This is the inner half of a two-stage spur gearbox that drives one wheel of a delivery robot; two a year. Its datum is the axle's line at the flat joint with the cover. The countershaft lies 49.5 mm from the axle and the motor shaft 91.15, all in one line. Below the joint run an axle gear 83 mm across, down to 17 mm, and a countershaft gear 72.8 across, down to 25.5. Below 27 mm sit the bearings that are pressed on the shafts: 12 × 28 × 8 on the axle and 8 × 22 × 7 on the countershaft, each shaft with 0.2 mm of end float. The motor's flange lies 38 mm below the joint, with a 25 mm pilot and four M4 threads on a 36 mm circle; an encoder takes two M3 screws there, 22 mm either side of the axle, square to the shafts' line. It reads a magnet on the axle's end, whose holder is 10 mm across and reaches through the floor to 41.5 mm below the joint. The axle's bearing sees 1.9 kN in a bump. The gears run in grease.

Three shafts must stay parallel and at their distances, or the teeth bind. So I mill the housing from a block of 6061-T6 and cut every bore from the joint face in one set-up. Two housings don't pay for a casting pattern.

The outline follows the gears like a belt, with about 2 mm round their tips and walls 10.5 mm thick. The walls are wide enough for six M4 threads and two 4 mm dowels, which bring the cover's bores into line.

The floor is 11 mm thick and holds both bearing seats, 8.2 and 7.2 mm deep, which includes the end float. They are bored 0.01 over the bearings, so the shafts slide in with their bearings on, and each mouth has a 0.5 mm lead-in. On the 28 × 8 seat, 1.9 kN is 8.5 MPa.

Two of the motor's screws lie under the countershaft gear, which passes 1.5 mm above the floor. Their heads are therefore sunk 4.5 mm.

The part in build123d (millimetres):

```python
"""Gearbox housing. Its origin lies on the axle's line, 14 mm above the joint with the cover; x runs to the motor's shaft, z toward the cover."""

import math
from build123d import *

SIDES = (1, -1)  # of the line through the shafts
CORNERS = ((1, 1), (-1, 1), (-1, -1), (1, -1))
LEAD_IN = 0.5  # chamfer where a fit is entered
BASE = (Align.CENTER, Align.CENTER, Align.MIN)
CLEAR = {2.5: 2.9, 3: 3.4, 4: 4.5, 5: 5.5, 6: 6.6, 8: 9}
FAST = (0.7, 17, 102)
SLOW = (1, 18, 81)
COUNTER_X = SLOW[0] * (SLOW[1] + SLOW[2]) / 2
MOTOR_X = COUNTER_X + FAST[0] * (FAST[1] + FAST[2]) / 2
CASE_BACK, CASE_FLOOR, CASE_JOINT, CASE_WALL = -52, -41, -14, 10.5
CASE_ROOM = [(0, 0, 43.5), (COUNTER_X, 0, 38.5), (MOTOR_X, 0, 22.5), (COUNTER_X, 0, 38.5)]
CASE_OUTLINE = [(x, y, r + CASE_WALL) for x, y, r in CASE_ROOM]
CASE_SCREWS = [(x + (r + CASE_WALL / 2) * math.cos(math.radians(a)), s * (r + CASE_WALL / 2) * math.sin(math.radians(a))) for (x, _, r), a in zip(CASE_ROOM, (140, 77, 35)) for s in SIDES]
DOWELS = [(0, s * (CASE_ROOM[0][2] + CASE_WALL / 2)) for s in SIDES]
BEARINGS = {"608": (8, 22, 7), "6001": (12, 28, 8), "6004": (20, 42, 12)}
END_FLOAT = 0.2  # of each shaft, between the floors of its two bearing seats
MOTOR_PILOT = 25
MOTOR_SCREWS = [(18 * a / math.sqrt(2), 18 * b / math.sqrt(2)) for a, b in CORNERS]
ENCODER_SCREWS = ((0, 22), (0, -22))


def belt(circles, plane=Plane.XY):
    """The outline of a belt round circles (x, y, radius), which are listed counter-clockwise."""
    pairs = list(zip(circles, circles[1:] + circles[:1]))
    normals = [math.atan2(b[1] - a[1], b[0] - a[0]) - math.acos((a[2] - b[2]) / math.dist(a[:2], b[:2])) for a, b in pairs]
    rim = lambda c, angle: (c[0] + c[2] * math.cos(angle), c[1] + c[2] * math.sin(angle))
    with BuildSketch() as sketch:
        with BuildLine():
            for (a, b), on, off in zip(pairs, normals, normals[1:] + normals[:1]):
                Line(rim(a, on), rim(b, on))
                ThreePointArc(rim(b, on), rim(b, on + (off - on) % math.tau / 2), rim(b, off))
        make_face()
    return plane * sketch.face()


SEAT = {name: sizes[1] + 0.01 for name, sizes in BEARINGS.items()}  # H7: the bearings are pressed on their shafts, and slide into these
CASE_BORES = [(0, SEAT["6001"], CASE_FLOOR - BEARINGS["6001"][2] - END_FLOAT), (0, 21, CASE_BACK), (COUNTER_X, SEAT["608"], CASE_FLOOR - BEARINGS["608"][2] - END_FLOAT), (COUNTER_X, 16, CASE_FLOOR - 8), (MOTOR_X, MOTOR_PILOT, CASE_BACK)]
HEAD_POCKET, DOWEL_SEAT, DOWEL_DEPTH, CASE_THREAD, ENCODER_THREAD = (8, 4.5), 3.97, 7, 14, 7
DOWEL_LEAD_IN = 0.3


def mouths(part, places, z):
    """The narrowest round edge at a height about each of the places."""
    rims = part.edges().filter_by(GeomType.CIRCLE).filter_by(lambda e: e.is_closed)
    return [min((e for e in rims if (e.arc_center - Vector(x, y, z)).length < 0.01), key=lambda e: e.radius) for x, y in places]


with BuildPart() as case:
    extrude(belt(CASE_OUTLINE, Plane.XY.offset(CASE_BACK)), CASE_JOINT - CASE_BACK, dir=(0, 0, 1))
    extrude(belt(CASE_ROOM, Plane.XY.offset(CASE_FLOOR)), CASE_JOINT - CASE_FLOOR, dir=(0, 0, 1), mode=Mode.SUBTRACT)
    for x, d, z in CASE_BORES:
        with Locations((x, 0, z)):
            Cylinder(d / 2, CASE_FLOOR - z, align=BASE, mode=Mode.SUBTRACT)
    chamfer(mouths(case, [(0, 0), (COUNTER_X, 0)], CASE_FLOOR) + mouths(case, [(MOTOR_X, 0)], CASE_BACK), LEAD_IN)
    with Locations(*((MOTOR_X + x, y, CASE_FLOOR) for x, y in MOTOR_SCREWS)):
        CounterBoreHole(CLEAR[4] / 2, HEAD_POCKET[0] / 2, HEAD_POCKET[1], 20)
    for places, d, depth, z in ((CASE_SCREWS, 4, CASE_THREAD, CASE_JOINT), (DOWELS, DOWEL_SEAT, DOWEL_DEPTH, CASE_JOINT), (ENCODER_SCREWS, 3, ENCODER_THREAD, CASE_BACK)):
        with Locations(*((x, y, z) for x, y in places)):
            Hole(d / 2, depth)
    chamfer(mouths(case, DOWELS, CASE_JOINT), DOWEL_LEAD_IN)

result = case.part
```
